Reels of 178 and 330 mm with a 13 mm bore are wound on a 12.7 mm spindle, and this disc is the driven seat behind the reel: a spring clamp presses the reel's flange against it with 26 to 37 N, and it must pass up to 0.15 N m and hold the reel square. The spindle comes out of a bearing housing, and has a flat, 5.9 mm from its axis, from 20 to 60 mm in front of that housing; in work the disc's front face stands 73.75 mm in front of the housing, but it must slide along the spindle by hand to line the reel up with the tape, and then lock. It turns at 35 rpm within the operator's reach in a clean room, and the yearly need is 120.

The disc needs a broad face for the reel and a long bore for squareness, so it is a flange on a hub, turned in one piece from 6061 bar.

The flange is 100 mm across, which gives a mean friction radius of about 34 mm. With an assumed friction of 0.2, this face alone passes 26 × 0.2 × 34 = 177 N mm, or 0.18 N m, more than the 0.15 asked.

The bore is 12.75 mm and 32 mm long. Its 0.05 mm of play lets the rim of a 330 mm reel wander by 0.05/32 × 165 = 0.26 mm at most. One M5 screw, 20 mm behind the face, locks on the spindle's flat, so it drives positively and any burr stays below the arbor's diameter. The hub is 48 mm across so that the screw's head sinks fully into it and cannot catch a sleeve. The head stays 1 mm off the pocket's floor, so the tip does the clamping.

The part in build123d (millimetres):

```python
"""Takeup disc. z runs along the spindle toward its free end, and the bearing housing's front is at z = -79. The disc is drawn 26.75 short of its working place."""

from math import acos, cos, radians, sin, tan
from typing import NamedTuple
from build123d import *

PX = (1, 0, 0)
PY = (0, 1, 0)
UP = (0, 0, 1)
DOWN = (0, 0, -1)
CUT = Mode.SUBTRACT
HOME = Location()
CAP = "ISO4762"
GRUB = "ISO4026"
PITCH = {3: 0.5, 4: 0.7, 5: 0.8, 6: 1, 8: 1.25, 14: 2}
COUNTERBORE = {3: 6, 4: 8, 5: 10, 6: 11}
LEAD_IN = 0.4


def seat(at, way, across=None):
    """A frame at a point, with its z along way."""
    return Plane(at, x_dir=across or (PY if abs(way[0]) > 0.999 else Vector(PX) - Vector(way) * way[0]), z_dir=way).location


def polar(r, angle, z=0):
    return r * cos(radians(angle)), r * sin(radians(angle)), z


class Screws(NamedTuple):
    """A set of like screws. Each seat lies under a head, with its z pointing away from the work. Those in hubs and levers go in with thread locker."""
    kind: str
    d: int
    length: int
    seats: list

    def on(self, *frames):
        return self._replace(seats=[f * s for f in frames for s in self.seats])

    def pair(self, frames):
        rear = [seat((s.position.X, -s.position.Y, s.position.Z), ((w := s.z_axis.direction).X, -w.Y, w.Z)) for s in self.seats]
        return self._replace(seats=[frames[0] * s for s in rear] + [frames[1] * s for s in self.seats])

    def side(self, k):
        half = len(self.seats) // 2
        return self._replace(seats=self.seats[k * half:(k + 1) * half])


def radial(kind, d, length, tip, z, *angles):
    """Screws that point at the z axis, with their tips at the radius tip."""
    return Screws(kind, d, length, [seat(polar(tip + length, a, z), polar(1, a), UP) for a in angles])


ARBOR_D = 12.7
ARBOR_FLAT = 5.9
TAKEUP_DISC_SCREW = radial(CAP, 5, 12, ARBOR_FLAT, -52, 270)
TAKEUP_FACE = -32
TAKEUP_DISC_Y = (-64, TAKEUP_FACE)
HUB_BORE = ARBOR_D + 0.05


def profile(plane, corners):
    """A closed sketch through corners (u, v) or (u, v, radius)."""
    points, runs = [Vector(c[0], c[1]) for c in corners], []
    for k, (p, corner) in enumerate(zip(points, corners)):
        if len(corner) == 2:
            runs.append((p, None, p))
            continue
        a, b = (points[k - 1] - p).normalized(), (points[(k + 1) % len(points)] - p).normalized()
        half, r = acos(a.dot(b)) / 2, corner[2]
        runs.append((p + a * (r / tan(half)), p + (a + b).normalized() * (r / sin(half) - r), p + b * (r / tan(half))))
    with BuildSketch(plane) as sketch:
        with BuildLine():
            for (start, middle, end), following in zip(runs, runs[1:] + runs[:1]):
                if middle is not None:
                    ThreePointArc(start, middle, end)
                if (following[0] - end).length > 1e-6:
                    Line(end, following[0])
        make_face()
    return sketch.sketch


def turned(*outline, mode=Mode.ADD):
    """A body of revolution about z, through corners (diameter, z)."""
    revolve(profile(Plane.XZ, [(c[0] / 2, *c[1:]) for c in outline]), Axis.Z, mode=mode)


def stepped(start, *steps, edge=0.5):
    """A shaft along z from start, in steps (diameter, end), chamfered at both ends."""
    corners, z = [], start
    for d, end in steps:
        corners, z = corners + [(d, z), (d, end)], end
    first, last = steps[0][0], steps[-1][0]
    turned((0, start), (first - 2 * edge, start), (first, start + edge), *corners[1:-1], (last, z - edge), (last - 2 * edge, z), (0, z))


def boss(d, span, *places, mode=Mode.ADD):
    with Locations(*[p * Pos(0, 0, sum(span) / 2) for p in places or [HOME]]):
        Cylinder(d / 2, abs(span[1] - span[0]), mode=mode)


def bore(d, span, *places):
    boss(d, span, *places, mode=CUT)


def fit_bore(d, span, place=HOME, mouths=1):
    """A reamed or bored hole, with a lead-in at the first end of span or at both."""
    bore(d, span, place)
    for mouth, far in (span, span[::-1])[:mouths]:
        with Locations(place * seat((0, 0, mouth), UP if far > mouth else DOWN)):
            Cone(d / 2 + LEAD_IN, d / 2, LEAD_IN, align=(Align.CENTER, Align.CENTER, Align.MIN), mode=CUT)


def drilled(d, depth, *places):
    """Blind holes under the places, with the drill's point."""
    bore(d, (-depth, 0), *places)
    with Locations(*[p * Pos(0, 0, -depth) * Rot(180, 0, 0) for p in places]):
        Cone(d / 2, 0, 0.3 * d, align=(Align.CENTER, Align.CENTER, Align.MIN), mode=CUT)


def tapped(s, through=0, spare=2):
    """Tapped holes: through to that depth under the seat, or blind, spare pitches past the screw with the tap drill two more."""
    pitch, above = PITCH[s.d], 6 if s.kind == GRUB else 0
    bore(s.d, (-(through or s.length + spare * pitch), above), *s.seats)
    if not through:
        drilled(s.d - pitch, s.length + (spare + 2) * pitch, *s.seats)


with BuildPart() as part:
    stepped(TAKEUP_DISC_Y[0], (48, -39), (100, TAKEUP_FACE))
    chamfer(part.edges().group_by(SortBy.LENGTH)[-1].sort_by(Axis.Z)[0], 0.5)
    fit_bore(HUB_BORE, TAKEUP_DISC_Y, mouths=2)
    tapped(TAKEUP_DISC_SCREW, through=13)
    bore(COUNTERBORE[5], (-1, 8), *TAKEUP_DISC_SCREW.seats)  # the head stays clear, so that the tip clamps

result = part.part
```
